A leg frame stands on a stirrup round the wearer's right shoe. This part is the stirrup's side between the feet, where the other shoe swings past.

Datum: x = 0 below the ankle axis, x forward; heights from the floor.

- The face toward the shoe is straight from x = 0 forward.
- A 28 mm wide strip under the sole is joined to it at x = 96. The strip's upright leg stands outside this part and reaches 17 mm high.
- A heel strip, 15 mm high and centred 22 mm up, is joined to its shoe side at x = -76. There the face lies 46 mm in from the straight plane and runs at 35 degrees to it.
- A 30 mm strap with sewn-on tapes, about 3 mm thick, passes through at x = 96, 21 mm up, its top leaning 9 degrees forward.
- Room: x from -100 to 125, height 8 to 40 mm, to stay under the ankle bone.
- Load: 100 N sideways on the frame, 650 mm up, with the sole strip held. Part of that 65 N m twists this part between its two joints.
- 20 a year, indoors.

The other foot needs the space, so this side is a thin, low band: 2 mm thick and 19 mm deep, centred 20 mm above the floor. Its top edge is at 29.5 mm, well below the 40 allowed.

A band this thin is weak in twist, and how much of the 65 N m it gets depends on the other parts. I take 450 HB wear plate, which yields at 1,200 MPa, and leave the twist to a load test.

The blank is laser cut with its slot, then rolled. Hard plate cracks in a tight fold, so the heel curve has an inside radius of 32 mm, sixteen times the thickness. It turns 35 degrees and runs on straight for 87 mm, which gives the heel strip a flat face to be welded to. The strap's slot is 32 × 5 mm and leans with the strap. The ends are rounded to 9 mm, since they pass the other ankle. Left square, the edges of laser-cut hard plate would scratch that ankle and fray the strap, so every edge, the slot's too, is rounded by 0.5 mm; this is done on the flat blank.

The part in CadQuery (millimetres):

```python
"""Inner stirrup.

z = 0 is the band's mid-height, 20 mm above the floor; y points toward the other foot.
FRONT_ARM_Z and INSTEP_Z are measured from the ankle axis, 123 mm above the floor.
"""

import math
import cadquery as cq

PLATE = 4
SHEET = 2
ANKLE_SPACER_L = SHEET
ARM_DEPTH = 19
FRONT_ARM_Z = -103
ARM_FRONT = 116
ARM_NOSE = ARM_DEPTH / 2 - 0.5
EDGE_R = 0.5  # on every edge, for the other ankle and the strap; rounded on the flat blank
SHOE_ROOM = 112  # between the sides, for soles up to 108 wide
OUTER_Y = -ANKLE_SPACER_L  # face of the outer side toward the shoe
INNER_Y = OUTER_Y + SHOE_ROOM  # face of the inner side toward the shoe
HEEL_R = 8 * PLATE
INNER_HEEL = (0, 35, 87)  # how far behind the ankle the heel curve starts, its angle, the length of the straight end after it
INSTEP_X, INSTEP_Z, INSTEP_LEAN, INSTEP_W = 96, -102, 9, 30
TAPE_SLOT_W = 5
STRAP_SLOT_PLAY = 2


def polar(r, angle, about=(0, 0)):
    return about[0] + r * math.cos(math.radians(angle)), about[1] + r * math.sin(math.radians(angle))


def heel(r):
    """Start, middle and end of the heel curve at radius r, and the tip of the straight end after it."""
    start, angle, end = INNER_HEEL
    centre = (-start, INNER_Y - HEEL_R)
    curve = [polar(r, 90 + a, centre) for a in (0, angle / 2, angle)]
    return (*curve, polar(end, 180 + angle, curve[-1]))


near_start, near_mid, near_end, near_tip = heel(HEEL_R)
far_start, far_mid, far_end, far_tip = heel(HEEL_R + SHEET)

side = (
    cq.Workplane("XY")
    .moveTo(ARM_FRONT, INNER_Y)
    .lineTo(*near_start)
    .threePointArc(near_mid, near_end)
    .lineTo(*near_tip)
    .lineTo(*far_tip)
    .lineTo(*far_end)
    .threePointArc(far_mid, far_start)
    .lineTo(ARM_FRONT, INNER_Y + SHEET)
    .close()
    .extrude(ARM_DEPTH / 2, both=True)
    .edges()
    .filter(lambda e: abs(e.Length() - SHEET) < 0.005)
    .fillet(ARM_NOSE)
)

strap_slot = (
    cq.Workplane("XZ", origin=(INSTEP_X, INNER_Y, INSTEP_Z - FRONT_ARM_Z))
    .placeSketch(
        cq.Sketch()
        .rect(INSTEP_W + STRAP_SLOT_PLAY, TAPE_SLOT_W, angle=-INSTEP_LEAN)
        .vertices()
        .fillet(1)
    )
    .extrude(-SHEET)
)

# all edges but the smooth seams, which run through the thickness or across the band
result = (
    side.cut(strap_slot)
    .edges()
    .filter(lambda e: min(abs(e.Length() - SHEET), abs(e.Length() - ARM_DEPTH)) > 0.005)
    .fillet(EDGE_R)
)
```
